- Keeps dripping water off the motor end of a moving slide in a wet saw, while the drive stays in view. Datum: the lead screw's axis; x = 0 at the rim of the water tray, y to the rear, z up.
- Slide: side face at y 35, with M3 threads at x 22 and 50, z 11.
- The slide's guide: reaches y 39 and z 0.5. With the slide at its left end, it lies below the cover as far as x 4.
- Water: drips from a hood above. With the hood shut and the slide at its left end, it falls as far out as x 119; while the hood is being lifted there, as far as x 160.
- Motor: 56.4 mm square on the axis, starting at x 107, on a mount whose flange is 57 mm square.
- Electrical socket beside it: its bracket reaches y −52, its mouth x 124. The plug goes on from there.
- The unit travels through a wall window that leaves y −63 to 52 and z up to 37.
- Load: its own weight, drips, a careless hand.
- 50 a year.

Water falls from above, so a roof with two sides is enough, open below for the leads. Clear acrylic keeps the drive in view. A 2 mm sheet is laser cut flat and bent hot over a former, which needs no mould.

Inside, the channel runs from y −55 to 35. That clears the front of the socket's bracket by 3 mm and lays the rear side flat on the slide, where two 3.4 mm holes take the screws. The roof's inner face is at z 29, 0.5 mm over the mount's flange. Outside, the window still has 6 mm free above and in front.

The length is 130 mm, which ends 6 mm past the socket's mouth and 11 mm past the farthest drips from the shut hood; the rest of the motor stays bare. That is too short while the hood is being lifted: drips as far out as x 160 then land on the bare motor and the plug. The cover must become 165 mm long, 5 mm past them; its section stays, so it still passes the window. The front bend has a 22 mm inside radius and the rear one 6 mm. Both sides end 2 mm above the screw's axis, so the rear one passes 1.5 mm over the guide.

The part in FreeCAD (millimetres):

```python
"""Splash cover. Sheds what runs off the hood, when the tray is away to the left, past the X drive and its socket; its origin lies on the X screw, at the tray's rim."""

import math

import FreeCAD as App
import Part
from FreeCAD import Vector

CLEAR = {3: 3.4, 4: 4.5, 5: 5.5, 6: 6.6, 8: 9}
SLIDE_W = 70
SPLASH_L, SPLASH_T, SPLASH_FRONT, SPLASH_TOP, SPLASH_HEM = 130, 2, -55, 29, 2  # inside, from the X screw
SPLASH_FRONT_R, SPLASH_REAR_R = 22, 6
SPLASH_SCREWS, SPLASH_SCREW_Z = (22, 50), 11
PX = Vector(1, 0, 0)
PY = Vector(0, 1, 0)


def arch(more):
    front, rear, top = SPLASH_FRONT - more, SLIDE_W / 2 + more, SPLASH_TOP + more
    front_r, rear_r = SPLASH_FRONT_R + more, SPLASH_REAR_R + more
    k = 1 - math.sqrt(0.5)
    a = Vector(0, front, SPLASH_HEM)
    b = Vector(0, front, top - front_r)
    c = Vector(0, front + front_r, top)
    d = Vector(0, rear - rear_r, top)
    e = Vector(0, rear, top - rear_r)
    f = Vector(0, rear, SPLASH_HEM)
    wire = Part.Wire([
        Part.LineSegment(a, b).toShape(),
        Part.Arc(b, Vector(0, front + k * front_r, top - k * front_r), c).toShape(),
        Part.LineSegment(c, d).toShape(),
        Part.Arc(d, Vector(0, rear - k * rear_r, top - k * rear_r), e).toShape(),
        Part.LineSegment(e, f).toShape(),
        Part.LineSegment(f, a).toShape(),
    ])
    return Part.Face(wire).extrude(PX * SPLASH_L)


splash = arch(SPLASH_T).cut(arch(0))
for x in SPLASH_SCREWS:
    splash = splash.cut(Part.makeCylinder(CLEAR[3] / 2, SPLASH_T, Vector(x, SLIDE_W / 2, SPLASH_SCREW_Z), PY))

result = splash
Part.show(result)
```
